A small battery cell stands in a holder that is open on one side, near the edge of a deck. Design the gate for that side. It should come off with the holder's two screws loosened but not removed.

Datum: the top of the holder's two ears, midway between the screws. "Out" is towards the open side.

- Screws: M2 with 4 mm heads, 29 mm apart. They also clamp the holder to the deck, through your part.
- Cell: 4.5 g, 20 mm wide, 24 mm high. Its outer face is 2 mm out from the line of the screws, and its foot is 2 mm above the datum. Foam holds its top.
- Holder: its walls take up the 23 mm between the ears, and end 2 mm out.
- Deck: ends 3.5 mm out. Do not stand past it.

The robot tumbles, so the cell can lean on the gate. Three a year.

Slots answer the main wish. Each ear has a 2.4 mm slot that starts at the screw and opens inwards, so the gate slides straight out from under the loosened heads.

The ears are 2 mm thick and 5.5 mm wide, and sit 0.3 mm clear of the holder's walls. They reach 3 mm inwards past the screws, enough for the heads to clamp on both sides of the slot.

A wall joins the ears across the open side. It is 1.2 mm thick, from 2.25 to 3.45 mm out, so the cell has 0.25 mm of play and the deck's edge is not passed. At 6 mm high it covers the lowest 4 mm of the cell. That is enough for 4.5 g with foam at the top.

Ears and wall share one flat underside, so the gate prints in PETG without supports.

The part in CadQuery (millimetres):

```python
"""Cell gate. Its ears are slotted: with the holder's screws eased it slides off, and the cell after it."""

import cadquery as cq

CELL, CELL_X = (4, 20, 24), -44.5
HOLDER_WALL = 1.2
HOLDER_H = 8
HOLDER_PLAY = 0.25
HOLDER_HOLE = 2.4
EAR_W = 6
EAR_T = 2
CELL_ROOM = (CELL[0] + 2 * HOLDER_PLAY, CELL[1] + 2 * HOLDER_PLAY)
CELL_SCREWS = [(CELL_X, -14.5), (CELL_X, 14.5)]


def panel(xs, ys, corner, height):
    """A rounded rectangle between two x and two y, raised to a height."""
    return (
        cq.Workplane("XY")
        .center(sum(xs) / 2, sum(ys) / 2)
        .rect(xs[1] - xs[0], ys[1] - ys[0])
        .extrude(height)
        .edges("|Z")
        .fillet(corner)
    )


wall, ear = (-CELL_ROOM[0] / 2 - HOLDER_WALL, -CELL_ROOM[0] / 2), EAR_W / 2 - HOLDER_PLAY
gate = panel(wall, [y for _, y in CELL_SCREWS], 0.5, HOLDER_H - EAR_T)
for _, y in CELL_SCREWS:
    gate = gate.union(panel((wall[0], EAR_W / 2), (y - ear, y + ear), 0.5, EAR_T))

slots = (
    cq.Workplane("XY")
    .pushPoints([(EAR_W / 2, y) for _, y in CELL_SCREWS])
    .slot2D(EAR_W + HOLDER_HOLE, HOLDER_HOLE)
    .extrude(EAR_T)
)

result = gate.cut(slots)
```
